- Keeps a block of 14 lithium cells from moving or touching its metal case. 30 a year.
- Room in the case: 75 × 159 mm, corners of 7 mm radius, 42.5 mm from floor to lid.
- Datum: middle of that floor, y along the room.
- Cell block: 65.6 mm wide over its live links, 137.4 long, 40.4 high, centred at y 8.5. The links are on both long sides.
- Thin wires rise from the links and cross over the block to a board in the lid. They are 0.8 to 2 mm thick and start at the links' upper edges, 35 mm above the floor: at y -40, -1.2, 37.6 and 66.7 on the +x side, and at y -49.7, -20.6, 18.2 and 57 on the other.
- At the near end stand a fuse holder, 26 × 12 mm at (-8, -69), and a socket body of 16 mm at (14.5, -67). A pressure vent opens in that end wall at x 17.
- Four socket screws at (14.5 ±10.5, -67 ±10.5) reach 0.5 mm below the lid.
- Must not feed a fire; -30 to 45 °C, with knocks.

Live links beside a metal wall call for an insulator that fills the gap, and its odd shape at 30 a year suits printing. I use flame-retardant ABS.

The cage drops over the block with 0.3 mm of play to the case and to the links. It stands 0.2 mm below the lid, which shuts it in. Its side walls are 4.1 mm thick beside the links. Above 29 mm they thin to 2 mm, so the wires have a way up.

The cage goes on over a wired block. On the way down its thick lower walls must pass the wires, which stand 0.4 to 1 mm out from the links. Plain walls leave only 0.3 mm of play there; the wires would jam or lose their insulation. So each side wall has a groove at each of its four wires, 4 mm wide and 2.1 mm deep, from the step down to the lower edge. That still leaves 2 mm of wall.

The top is open except for a 7 mm strip at the far end and two corners at the near end. They hold the block down and leave the middle free for wires crossing to the board.

At the near end a mouth 46 mm wide clears fuse, socket and vent. The corners left beside it still stop the block. Shallow notches clear the socket screws.

It prints roof down. The walls then thicken along a 45° slope, which needs no support. Only the two screw notches beside the mouth do: their ledges hang 5.5 mm out, 1 mm above the bed.

The model, in OpenSCAD:

```openscad
// Cell cage.
// Drops over the cells, and is shut in by the lid. It holds the block on all sides,
// keeps its links off the case, and leaves the wires a way over the holders.

$fn = 96;
eps = 0.01;

POWER_PITCH = 21;
PACK_X = 42;
PACK_Y = 84;
PACK_H = 45.5;
PACK_WALL = 4.5;
PACK_FLOOR = 3;
PACK_SOCKET = [14.5, -67];
CELL_L = 65;
CELL_PITCH = 19.4;
CELL_COLUMNS = 7;
CELLS_AT = 8.5;
HOLDER_L = CELL_COLUMNS * CELL_PITCH + 1.6;
HOLDER_H = 2 * CELL_PITCH + 1.6;
LINK_T = 0.3;
CAGE_PLAY = 0.3;
CAGE_WALL = 2;
CAGE_ROOF = 7;
CAGE_MOUTH = 23;
CAGE_STEP = 29;
WIRE_GROOVE = 4;  // width; the lower walls pass the wires in these grooves as the cage drops
LINK_WIRES = [  // side, and y
    for (y = [-40, -1.2, 37.6, 66.7]) [1, y],
    for (y = [-49.7, -20.6, 18.2, 57]) [-1, y]
];

CAGE_H = PACK_H - PACK_FLOOR - 0.2;
CAGE_X = PACK_X - PACK_WALL - CAGE_PLAY;
CAGE_Y = PACK_Y - PACK_WALL - CAGE_PLAY;

inner = CELL_L / 2 + LINK_T + CAGE_PLAY;
wide = CAGE_X - CAGE_WALL;
near = CELLS_AT - HOLDER_L / 2 - CAGE_PLAY;
far = CELLS_AT + HOLDER_L / 2 + CAGE_PLAY;

module rounded_rectangle(x, y, r) {
    offset(r = r) square([x - 2 * r, y - 2 * r], center = true);
}

module flange_screws(at) {
    for (a = [-1, 1], b = [-1, 1])
        translate([at[0] + a * POWER_PITCH / 2, at[1] + b * POWER_PITCH / 2, 0])
            children();
}

// The room for the cells and their holders
module block_pocket() {
    translate([0, (near + far) / 2, -eps])
        linear_extrude(HOLDER_H + 0.2 + eps)
            rounded_rectangle(2 * inner, far - near, 1);
}

// The opening in the roof, widening above the step in the side walls
module roof_opening() {
    half = [
        [inner - eps, CAGE_STEP - eps],
        [wide, CAGE_STEP + wide - inner],
        [wide, CAGE_H + eps]
    ];
    translate([0, far - CAGE_ROOF, 0])
        rotate([90, 0, 0])
            linear_extrude(far - near - 2 * CAGE_ROOF)
                polygon([
                    each half,
                    for (i = [len(half) - 1 : -1 : 0]) [-half[i][0], half[i][1]]
                ]);
}

module wire_grooves() {
    for (wire = LINK_WIRES)
        translate([wire[0] > 0 ? 0 : -wide, wire[1] - WIRE_GROOVE / 2, -eps])
            cube([wide, WIRE_GROOVE, CAGE_H + 2 * eps]);
}

module mouth() {
    translate([-CAGE_MOUTH, near + CAGE_ROOF - CAGE_Y, -eps])
        cube([2 * CAGE_MOUTH, CAGE_Y + eps, CAGE_H + 2 * eps]);
}

module cell_cage() {
    difference() {
        linear_extrude(CAGE_H)
            rounded_rectangle(2 * CAGE_X, 2 * CAGE_Y, 7 - CAGE_PLAY);
        block_pocket();
        roof_opening();
        wire_grooves();
        mouth();
        translate([0, 0, CAGE_H])
            flange_screws(PACK_SOCKET)
                cube([7, 8, 2], center = true);
    }
}

cell_cage();
```
